This is the front of a video camera head under a drone. It holds the window and closes the camera barrel.

Datum: front end of the barrel; sizes run forward along the lens. The head tilts about an axis 62 mm behind the datum, with a motor rated at 0.05 N m.

- Barrel: 64 mm outside, 62 mm bore at its end.
- Camera: a ring of 51.9 mm diameter from 0 to 8 mm, held by this part; then a lens of 30 mm diameter that ends at 17 mm.
- Window: glass, 38 mm diameter, 1.5 mm thick, ahead of the lens.
- As light as practical, because it sits far from the tilt axis.
- Sun and rain. 300 a year.

Weight out here loads the tilt motor directly. The piece has about 8.8 cm³, which is 9 g in ASA and 24 g in aluminium. At some 75 mm from the axis the difference is worth 0.01 N m, a fifth of the motor's rating. ASA also stands sunlight better than ABS.

A ring of 61.9 mm reaches 4 mm into the barrel and centres the tube, and a 64 mm flange 1 mm thick stops on the barrel's end. From there the tube steps down to 54 mm with a 1 mm wall. Its 52 mm bore fits the camera's ring with room for glue.

The front wall is 3.5 mm thick. The glass lies in a 38.2 mm recess, 2 mm deep, and so sits 0.5 mm behind the rim, safe from scratches. A ledge with a 35 mm opening carries it and clears the lens.

It is turned from both ends, which suits 300 a year without a mould.

CAD program (build123d, mm):

```python
"""Lens tube. Plastic, to keep the front of the head light. z runs forward from the tilt axis, so the datum, the barrel's front end, is at z = 62"""

from build123d import *

BOND = 0.1
BARREL_D, BARREL_TO, LENS_D, LENS_TO, GLASS_D = 64, 62, 54, 82, 38


def outline(points, plane=Plane.XY):
    """A closed sketch. A third number at a corner rounds it, or chamfers it if negative."""
    corners = []
    for k, (x, y, *size) in enumerate(points):
        if size and size[0] < 0:
            here = Vector(x, y)
            corners += [here + (Vector(other[:2]) - here).normalized() * -size[0] for other in (points[k - 1], points[(k + 1) % len(points)])]
        else:
            corners.append(Vector(x, y))
    with BuildSketch(plane) as sketch:
        with BuildLine():
            Polyline(*corners, close=True)
        make_face()
        for x, y, *size in points:
            if size and size[0] > 0:
                fillet(sketch.vertices().sort_by_distance((x, y, 0))[0], size[0])
    return sketch.sketch


def half_section(points):
    """Radius and height of a turned piece."""
    return outline(points, Plane.XZ)


outside, spigot, glass = LENS_D / 2, BARREL_D / 2 - 1.05, GLASS_D / 2
with BuildPart() as tube:
    revolve(half_section([(outside - 1, BARREL_TO - 0.4), (spigot - 1, BARREL_TO - 0.4), (spigot - 1, BARREL_TO - 4), (spigot, BARREL_TO - 4, -0.3), (spigot, BARREL_TO), (BARREL_D / 2, BARREL_TO), (BARREL_D / 2, BARREL_TO + 1, -0.4), (outside, BARREL_TO + 1), (outside, LENS_TO, -1.2),
                          (glass + BOND, LENS_TO, -0.4), (glass + BOND, LENS_TO - 2), (glass - 1.5, LENS_TO - 2), (glass - 1.5, LENS_TO - 3.5), (outside - 1, LENS_TO - 3.5)]), Axis.Z)

result = tube.part
```
